A drawer full of reagent tanks runs on two ball slides, and each slide needs a rail welded into the cabinet's steel frame. You are designing that rail.

It spans between a front and a rear upright whose facing sides are 486 mm apart. With the middle of that span as datum, the slide's back has M5 threads at -200, 0 and +200 mm, all at the rail's mid-height. The slide is 53 mm high. The drawer is 818.6 mm wide, and each slide takes a side space of 19.2 to 19.8 mm between drawer and rail. Half the full drawer, 430 N, hangs on it; assume it acts at mid-span.

The drawer and slides are already in place when the screws go in, so they can only be driven from the cabinet's outer side, before the side panel goes on. From the slide's back to the side panel there is 30 mm. The frame is welded, so allow about 0.5 mm of error at each screw. It is powder coated afterwards. Yearly need: 240.

Driving the screws from outside decides the holes. Each of the three places has a 12 mm hole in the outer wall, through which the screw and its key pass, and a 6.6 mm hole in the inner wall, on which the head bears. An M5 screw in 6.6 mm can shift 0.8 mm any way in the plane of the wall, which takes up the welding error there. Sideways the holes give nothing, so the two rails are welded in against one gauge bar, 818.6 + 2 x 19.5 = 857.6 mm long.

The rail is S235 square tube, 25 x 25 x 1.5 mm, which leaves 5 mm to the side panel. At mid-span 430 N gives 430 x 486 / 4 = 52 N m. With the holes taken off, the section modulus is about 950 mm³ and the stress 55 MPa, under a quarter of yield. The holes lie at mid-height in the side walls, where vertical bending hardly loads the metal.

It is sawn square to 486 mm and drilled in a jig, then welded in and coated with the frame.

The model, in CadQuery:

```python
"""Slide rail. The two are welded in against one gauge bar, which sets the slides' side space."""

import cadquery as cq

OVERSIZE = {4: 5.5, 5: 6.6}  # take up the welded frame's tolerance
TUBE, TUBE_WALL, TUBE_R = 25, 1.5, 3
FRAME_Y = 255.5
INNER_Y = FRAME_Y - TUBE / 2
SLIDE_SCREWS_Y = (-200, 0, 200)


def frame_tube(length):
    bore = TUBE - 2 * TUBE_WALL
    inside = cq.Workplane().box(bore, length, bore).edges("|Y").fillet(TUBE_R - TUBE_WALL)
    return cq.Workplane().box(TUBE, length, TUBE).edges("|Y").fillet(TUBE_R).cut(inside)


KEY_HOLE = 12
SLIDE_RAIL_HOLES = [(y, 0) for y in SLIDE_SCREWS_Y]

result = (
    frame_tube(2 * INNER_Y)
    .copyWorkplane(cq.Workplane("YZ", origin=(TUBE / 2, 0, 0)))
    .pushPoints(SLIDE_RAIL_HOLES)
    .cboreHole(OVERSIZE[5], KEY_HOLE, TUBE_WALL)  # the screw and its key pass the outer wall
)
```
